A floor-standing printing robot needs 1,500 of these links a year to carry its forearm from the shoulder; the datum is the shoulder axis at the reducer's output face. That output is 290 mm across with twelve M16 threads on a 206 mm circle, while the elbow's, 226 mm across with twelve on 170 mm, lies parallel 1,350 mm up and 35 mm further from the column. Each output has a 10 mm pin on its screw circle, 30° behind the link's downward line. A counterbalance eye, 28 mm wide on a 25 mm pin, pulls 42 kN at 250 mm behind the axis and 22 mm outside the face; column buffers are struck at 246 mm radius, 48 to 80 mm inside the face and 134° behind the link's line; the drives peak at 15,000 and 12,000 N m, and a 38 mm cable bundle must climb inside while two 40 mm conduits run outside, all amid pellet dust.

Two offset drives load this link in bending and twist, so a closed hollow section suits it. Ductile iron cast round cores gives that section, both hubs, the counterbalance fork and the stop finger in one piece. The wall is mostly 10 to 15 mm, and the body is widest toward the shoulder.

Each hub has a 25 mm floor under its screws. At about 130 kN a screw and 0.15 friction, the shoulder joint holds 12 × 130 × 0.15 × 0.103 = 24 kN m, above the 15 kN m peak. The elbow joint holds 20 kN m. Shallow recesses centre both outputs, and one pin hole at each sets the angle.

The hubs are open on the outside, so a straight driver reaches every screw. Two 68 x 118 mm windows in the back wall let the cable bundle in and out. At the stop, 15,000 N m on 246 mm makes 61 kN, which the finger must pass into the hub. That is the drive's standing push. It bends the finger's 28 x 35 mm nose, struck 18 mm from its root, at 61,000 × 18 / 4,200 = 261 MPa, so the iron must be EN-GJS-500-7, which yields at 320 MPa, or 185 MPa in shear. The finger's neck, 60 x 28 mm where it leaves the hub, is too weak as drawn: the push runs 32 mm beside its middle, twists it at 61,000 × 32 / 11,700 = 167 MPa and shears it at 1.5 × 61,000 / 1,680 = 54 MPa, together 221 MPa. The neck must be widened to 100 mm, which brings this down to 90 + 33 = 123 MPa. A loaded arm that runs into the buffer strikes harder; the finger is not yet worked out for that blow, and must be before it is made.

CAD program (FreeCAD, mm):

```python
"""Link arm. The origin lies on the shoulder axis, 180 mm from the output face toward the column; z runs up the link, x to its front, y toward the column.
A2 is the shoulder's reducer, A3 the elbow's."""

import math
import FreeCAD as App
import Part
from FreeCAD import Vector

LINK = 1350
LEAN = -2
STOCK = 3  # machining stock on castings
PITCH = {3: 0.5, 4: 0.7, 5: 0.8, 6: 1, 8: 1.25, 10: 1.5, 12: 1.75, 14: 1.5, 16: 2, 18: 1.5, 24: 3}  # ISO 261
CLEAR = {3: 3.4, 4: 4.5, 5: 5.5, 6: 6.6, 8: 9, 10: 11, 12: 13.5, 16: 17.5, 24: 25}  # ISO 273
SINK = {4: 8, 5: 10, 6: 11, 8: 15, 10: 18, 12: 20, 16: 26}  # DIN 974
DOWEL_ANGLE = 120  # in a reducer's output
DOWEL = 10
ZERO_PIN = 8


class Reducer:
    def __init__(self, flange, outward, carrier, out_pcd, out_screw, out_angles):
        self.flange = flange
        self.outward = outward  # seat to output face
        self.carrier = carrier
        self.out_pcd = out_pcd
        self.out_screw = out_screw
        self.out_angles = out_angles


FOURS = (-33, -11, 11, 33)  # screws about each of a carrier's three posts
A2 = Reducer(424, 80, 290, 206, 16, FOURS)
A3 = Reducer(326, 65, 226, 170, 16, FOURS)
A2_SEAT_Y = -100
BALANCER_Y = -202
CRANK = 250
EYE = 28
EAR = 26
PIN = 25
BUFFER_R = 246
FINGER = 134
LINK_ROWS = [(0, -367, -156, 154, 166, -246, 222, 154, 166, -246, 222, 26), (45, -367, -155, 156, 165, -247, 217, 151, 163, -246, 217, 26), (110, -367, -150, 165, 162, -256, 188, 134, 156, -247, 192, 27),
             (190, -367, -140, 168, 158, -272, 112, 108, 152, -249, 126, 28), (270, -367, -137, 160, 158, -285, 66, 88, 148, -251, 86, 28), (370, -366, -138, 144, 153, -290, 56, 78, 141, -251, 77, 27),
             (520, -362, -139, 122, 141, -286, 54, 73, 133, -250, 73, 25), (680, -353, -139, 94, 130, -270, 54, 70, 127, -246, 70, 23), (850, -342, -139, 70, 121, -250, 56, 66, 121, -240, 66, 21),
             (1100, -328, -141, 60, 114, -235, 60, 62, 114, -235, 62, 20), (1230, -321, -168, 62, 114, -244, 62, 62, 114, -244, 62, 20), (1360, -314, -222, 58, 106, -268, 58, 58, 106, -268, 58, 16)]
LINK_ROOM = [(60, -340, -222, 104, 116, -280, 104, 90, 104, -280, 90, 14), (150, -349, -208, 140, 140, -270, 116, 92, 128, -262, 104, 18), (260, -351, -184, 142, 142, -284, 72, 78, 132, -254, 78, 21),
             (370, -351, -153, 131, 138, -288, 48, 69, 125, -251, 68, 21), (520, -348, -153, 112, 126, -284, 46, 64, 118, -250, 64, 20), (680, -339, -153, 86, 115, -269, 46, 61, 112, -246, 61, 18),
             (850, -328, -153, 62, 106, -250, 48, 57, 106, -240, 57, 16), (1060, -316, -156, 53, 100, -236, 52, 53, 100, -236, 53, 15), (1170, -309, -205, 49, 98, -257, 49, 49, 98, -257, 49, 14),
             (1290, -302, -246, 36, 72, -274, 36, 36, 72, -274, 36, 9)]
FOOT_HUB = [(220, -134, 3), (220, -174, 16), (194, -202), (144, -210), (144, -368 - STOCK, 3)]
FOOT_FACE, FOOT_ROOM, TOP_FACE, TOP_ROOM, HUB_FLOOR = -368, 256, -324, 204, 25
LINK_WINDOWS, LINK_WINDOW_Y, WINDOW_FACES, WINDOW = (400, 1040), -250, (-146, -120), (68, 118)
HOLDERS_Z = (510, 1040)
A3_SEAT_Y = -150
A3_ZERO_R = 225
X, Y, Z = Vector(1, 0, 0), Vector(0, 1, 0), Vector(0, 0, 1)


def polar(r, angle):
    return r * math.cos(math.radians(angle)), r * math.sin(math.radians(angle))


def on(way, x=0, y=0, z=0):
    """The placement at a point whose z looks along a way."""
    across = Y if abs(way.x) > 0.99 else X
    return App.Placement(Vector(x, y, z), App.Rotation(across, way.cross(across), way, "ZXY"))


def ring(plane, pcd, angles):
    """Points on a pitch circle: at the angles given, or so many evenly, half a step off the plane's x."""
    angles = [(k + 0.5) * 360 / angles for k in range(angles)] if isinstance(angles, int) else angles
    return [plane.multVec(Vector(*polar(pcd / 2, a), 0)) for a in angles]


def thirds(angles, start=60):
    return [start + 120 * k + a for k in range(3) for a in angles]


def line(a, b):
    return Part.LineSegment(a, b).toShape()


def outline(points):
    """A face through points (x, y) or (x, y, corner radius)."""
    at, corners = [Vector(p[0], p[1], 0) for p in points], []
    for k, p in enumerate(points):
        back, ahead = (at[k - 1] - at[k]).normalize(), (at[(k + 1) % len(at)] - at[k]).normalize()
        r, half = p[2] if len(p) > 2 else 0, back.getAngle(ahead) / 2
        if r:
            reach = r / math.tan(half)
            middle = (back + ahead).normalize() * (r * (1 / math.sin(half) - 1))
            corners.append([at[k] + back * reach, at[k] + middle, at[k] + ahead * reach])
        else:
            corners.append([at[k]])
    edges = []
    for here, there in zip(corners, corners[1:] + corners[:1]):
        if len(here) > 1:
            edges.append(Part.Arc(*here).toShape())
        if (here[-1] - there[0]).Length > 1e-6:
            edges.append(line(here[-1], there[0]))
    return Part.Face(Part.Wire(edges))


def rectangle(x0, y0, x1, y1, r=0):
    return outline([(x0, y0, r), (x1, y0, r), (x1, y1, r), (x0, y1, r)])


def hull(*circles):
    """The face inside a band round circles (x, y, radius), listed anticlockwise."""
    normals = [math.atan2(b[1] - a[1], b[0] - a[0]) - math.acos((a[2] - b[2]) / math.dist(a[:2], b[:2])) for a, b in zip(circles, circles[1:] + circles[:1])]

    def rim(c, t):
        return Vector(c[0] + c[2] * math.cos(t), c[1] + c[2] * math.sin(t), 0)

    edges = []
    for k, c in enumerate(circles):
        start, end = normals[k - 1], normals[k]
        edges.append(Part.Arc(rim(c, start), rim(c, start + (end - start) % math.tau / 2), rim(c, end)).toShape())
        edges.append(line(rim(c, end), rim(circles[(k + 1) % len(circles)], end)))
    return Part.Face(Part.Wire(edges))


def oval(width, length):
    return hull((0, (width - length) / 2, width / 2), (0, (length - width) / 2, width / 2))


def lathe(profile, plane):
    """Revolves (radius, height) points about the plane's normal."""
    upright = outline(profile).rotated(Vector(0, 0, 0), X, 90)
    return upright.revolve(Vector(0, 0, 0), Z, 360).transformed(plane.toMatrix())


def slab(face, plane, start, end):
    """Extrudes a face from one height over the plane to another."""
    return face.translated(Z * start).extrude(Z * (end - start)).transformed(plane.toMatrix())


def eased(rows, count):
    """Rows at even steps, on curves through the given ones that don't overshoot."""
    rates = [[(v - u) / (b[0] - a[0]) for u, v in zip(a, b)] for a, b in zip(rows, rows[1:])]
    slopes = [rates[0], *([2 * p * q / (p + q) if p * q > 0 else 0 for p, q in zip(a, b)] for a, b in zip(rates, rates[1:])), rates[-1]]
    for i in range(count):
        s = rows[0][0] + (rows[-1][0] - rows[0][0]) * i / (count - 1)
        k = min(sum(r[0] <= s for r in rows), len(rows) - 1) - 1
        h = rows[k + 1][0] - rows[k][0]
        t = (s - rows[k][0]) / h
        yield [(1 + 2 * t) * (1 - t) ** 2 * a + t * (1 - t) ** 2 * h * p + t * t * (3 - 2 * t) * b + t * t * (t - 1) * h * q for a, b, p, q in zip(rows[k], rows[k + 1], slopes[k], slopes[k + 1])]


def lofted(section, rows, count):
    """A smooth body along z. Each row is a height and the sizes that the section takes there."""
    wires = [section(*sizes).OuterWire.translated(Z * s) for s, *sizes in eased(rows, count)]
    return Part.makeLoft(wires, True, False, False, 8)


def softened(points):
    """A face through corners (x, y, reach), each of which a curve rounds off over its reach along both sides."""
    at = [Vector(x, y, 0) for x, y, _ in points]
    bends = [[p + (at[k - 1] - p).normalize() * points[k][2], p, p + (at[(k + 1) % len(at)] - p).normalize() * points[k][2]] for k, p in enumerate(at)]
    edges = []
    for here, there in zip(bends, bends[1:] + bends[:1]):
        curve = Part.BezierCurve()
        curve.setPoles(here)
        edges += [curve.toShape(), line(here[2], there[0])]
    return Part.Face(Part.Wire(edges))


# Machined features: each gives the tools that cut it at some points, against its way.


def disc(way, at, d, depth=0, top=0):
    """top: how far metal may stand over the points."""
    return [Part.makeCylinder(d / 2, depth + top, Vector(*p) - way * depth, way) for p in at]


def bore(way, at, d, depth, core, drilled, top=0, point=140):
    """A hole over a drilling, whose drill has a point of the angle given."""
    tip = core / 2 / math.tan(math.radians(point / 2))
    profile = [(0, -drilled - tip), (core / 2, -drilled), (core / 2, -depth), (d / 2, -depth), (d / 2, top), (0, top)]
    profile = list(dict.fromkeys(profile))
    return [lathe(profile, on(way, *p)) for p in at]


def face(way, at, d, top=STOCK + 1):
    return disc(way, at, d, 0, top)


def seat(way, at, d, depth, lead=1):
    profile = [(0, -depth), (d / 2, -depth), (d / 2, -lead), (d / 2 + lead, 0), (0, 0)]
    return [lathe(profile, on(way, *p)) for p in at]


def holes(way, at, screw, depth):
    return bore(way, at, CLEAR[screw], depth, CLEAR[screw], depth)


def sinks(way, at, screw, depth, top=0):
    return disc(way, at, SINK[screw], depth, top)


def taps(way, at, screw, depth):
    return bore(way, at, screw, depth, screw - PITCH[screw], depth + 2 * PITCH[screw])


def ream(way, at, d, depth):
    return bore(way, at, d, depth, d - 0.2, depth + 1)


def zero_hole(way, at, depth):
    """One of the two reamed holes of a joint. A gauge pin through both, or a two-pin bridge across them, gives the controller its zero."""
    return bore(way, [at], ZERO_PIN, depth, ZERO_PIN - 0.2, depth, top=1, point=118)


def dowel_holes(way, at, depth=11):
    return ream(way, at, DOWEL, depth)


def output_ring(r, plane):
    return ring(plane, r.out_pcd, thirds(r.out_angles))


def dowel_ring(r, plane):
    return ring(plane, r.out_pcd, [DOWEL_ANGLE])


def pin_cuts(x, z):
    """The fork of a balancer pin: reamed in line, with a face and a thread for the pin's head."""
    outer = BALANCER_Y - EYE / 2 - 2 - EAR
    return {"pin face": disc(-Y, [(x, outer, z)], 50, top=STOCK + 1), "pin bore": ream(-Y, [(x, outer, z)], PIN, EYE + 2 * EAR + 8),
            "pin thread": taps(-Y, [(x, outer, z + 19)], 5, 10)}


def fork_ears(shape):
    return [slab(shape, on(-Y), -BALANCER_Y + side * (EYE / 2 + 2), -BALANCER_Y + side * (EYE / 2 + 2 + EAR + 2 * (side > 0))) for side in (1, -1)]


FOOT_Y, TOP_Y = A2_SEAT_Y - A2.outward, A3_SEAT_Y - A3.outward
CRANK_AT = polar(CRANK, 180 + LEAN)
WINDOW_PLANES = [on(X, x, LINK_WINDOW_Y, z) for x, z in zip(WINDOW_FACES, LINK_WINDOWS)]
HOLDER_FACES = [(0, -368, HOLDERS_Z[0]), (0, -338, HOLDERS_Z[1])]
FINGER_PLANE = App.Placement(Vector(0, 0, 0), App.Rotation(Y, -FINGER)) * on(-Y)
LINK_CLAMP, A3_ZERO = (-70, -368, 190), (0, -139, LINK - A3_ZERO_R)


def hub_cuts(name, r, z, inner_face, outer_face, room):
    return {f"{name} face": face(Y, [(0, inner_face + 4, z)], r.carrier + 22),
            f"{name} seat": seat(Y, [(0, inner_face + 4, z)], r.carrier, 4),
            f"{name} holes": holes(Y, output_ring(r, on(Y, 0, inner_face, z)), r.out_screw, HUB_FLOOR + 4),
            f"{name} dowel hole": dowel_holes(Y, dowel_ring(r, on(Y, 0, inner_face, z))),
            f"{name} spot faces": sinks(-Y, output_ring(r, on(-Y, 0, inner_face - HUB_FLOOR, z)), r.out_screw, 0, top=STOCK + 1),
            f"{name} rim": face(-Y, [(0, outer_face, z)], room + 44),
            f"{name} cover threads": taps(-Y, ring(on(-Y, 0, outer_face, z), room + 14, 4), 6, 12)}


LINK_CUTS = {**hub_cuts("foot", A2, 0, FOOT_Y, FOOT_FACE, FOOT_ROOM), **hub_cuts("top", A3, LINK, TOP_Y, TOP_FACE, TOP_ROOM), **pin_cuts(*CRANK_AT),
             "holder faces": face(-Y, HOLDER_FACES, 76), "holder threads": taps(-Y, [(x, y, z + dz) for x, y, z in HOLDER_FACES for dz in (-20, 20)], 8, 14),
             "clamp thread": taps(-Y, [LINK_CLAMP], 8, 13), "A2 zero hole": zero_hole(-Y, FINGER_PLANE.multVec(Vector(0, BUFFER_R, 166)), 60), "A3 zero hole": zero_hole(Y, A3_ZERO, 14)}


def link_section(far, near, *sizes):
    *sides, reach = sizes
    front, back = ([(way * flat, far, reach), (way * ridge, y, 1.6 * reach), (way * hub, near, reach)] for way, (flat, ridge, y, hub) in ((1, sides[:4]), (-1, sides[4:])))
    return softened(front + back[::-1])


def link_body():
    """It bellies out toward the front, and sweeps into the flange of its foot."""
    top_hub = [(0, TOP_Y + 4 + STOCK), (122, TOP_Y + 4 + STOCK), (130, TOP_Y - 10, 14), (127, TOP_FACE + 16, 30), (117, TOP_FACE - STOCK, 3), (0, TOP_FACE - STOCK)]
    half = link_section(*LINK_ROWS[0][1:]).common(Part.makeBox(300, 400, 2, Vector(0, -400, -1))).Faces[0]
    body = lofted(link_section, LINK_ROWS, 31)
    body = body.fuse(half.revolve(Vector(0, 0, 0), Y, 180))
    body = body.fuse(lathe([(0, FOOT_HUB[0][1]), *FOOT_HUB, (0, FOOT_HUB[-1][1])], on(Y)))
    body = body.cut(lathe([(0, TOP_Y - 2), (A3.flange / 2 + 8, TOP_Y - 2, 20), (A3.flange / 2 + 40, -120), (0, -120)], on(Y, z=LINK)))
    parts = [lathe(top_hub, on(Y, z=LINK))]
    parts += fork_ears(hull((*CRANK_AT, 38), (-90, -4, 84)))  # crank of the balancer
    parts.append(slab(outline([(-38, 196), (38, 196), (16, BUFFER_R + 14, 6), (-16, BUFFER_R + 14, 6)]), FINGER_PLANE, 138, 166))  # meets a buffer just past each end of the range
    parts.append(slab(rectangle(-14, BUFFER_R - 22, 14, BUFFER_R + 13, 6), FINGER_PLANE, 108, 142))
    for way, place in ((-Y, LINK_CLAMP), (Y, A3_ZERO)):
        parts.append(lathe([(0, 0), (12, 0), (15, -18), (0, -18)], on(way, *place)))
    for x, y, z in HOLDER_FACES:
        parts.append(lathe([(0, STOCK), (32, STOCK), (38, -16), (0, -16)], on(-Y, x, y, z)))
    for window in WINDOW_PLANES:
        parts.append(slab(oval(WINDOW[0] + 20, WINDOW[1] + 20), window, 0, 44))
    for part in parts:
        body = body.fuse(part)
    return body.removeSplitter()


def link_hollow():
    hollow = lofted(link_section, LINK_ROOM, 24)
    hollow = hollow.cut(lathe([(0, TOP_Y - 16), (A3.flange / 2 + 18, TOP_Y - 16, 32), (A3.flange / 2 + 55, -120), (0, -120)], on(Y, z=LINK)))  # keeps a wall behind the A3 reducer's relief
    for r, z, inner, outer, room in ((A2, 0, FOOT_Y, FOOT_FACE, FOOT_ROOM), (A3, LINK, TOP_Y, TOP_FACE, TOP_ROOM)):
        floor = inner - HUB_FLOOR - 2
        hollow = hollow.cut(Part.makeCylinder((room + 6) / 2, inner - floor, Vector(0, floor, z), Y))  # keeps the floor whole under the screws
        hollow = hollow.fuse(lathe([(0, outer - 12), (room / 2, outer - 12), (room / 2, floor, 3), (50, floor), (50, inner + STOCK), (r.carrier / 2 - STOCK, inner + STOCK), (r.carrier / 2 - STOCK, inner + 12), (0, inner + 12)], on(Y, z=z)))
    hollow = hollow.fuse(lathe([(0, FOOT_Y + 4 + STOCK), (153, FOOT_Y + 4 + STOCK), (155, FOOT_Y + 2), (188, FOOT_Y + 2, 6), (192, -148), (212, -148, 3), (212, -124), (0, -124)], on(Y)))
    for window in WINDOW_PLANES:
        hollow = hollow.fuse(slab(oval(*WINDOW), window, -14, 60))  # ways of the harness
    return hollow


link = link_body().cut(link_hollow())
for tools in LINK_CUTS.values():
    link = link.cut(tools)

result = link.removeSplitter()
Part.show(result)
```
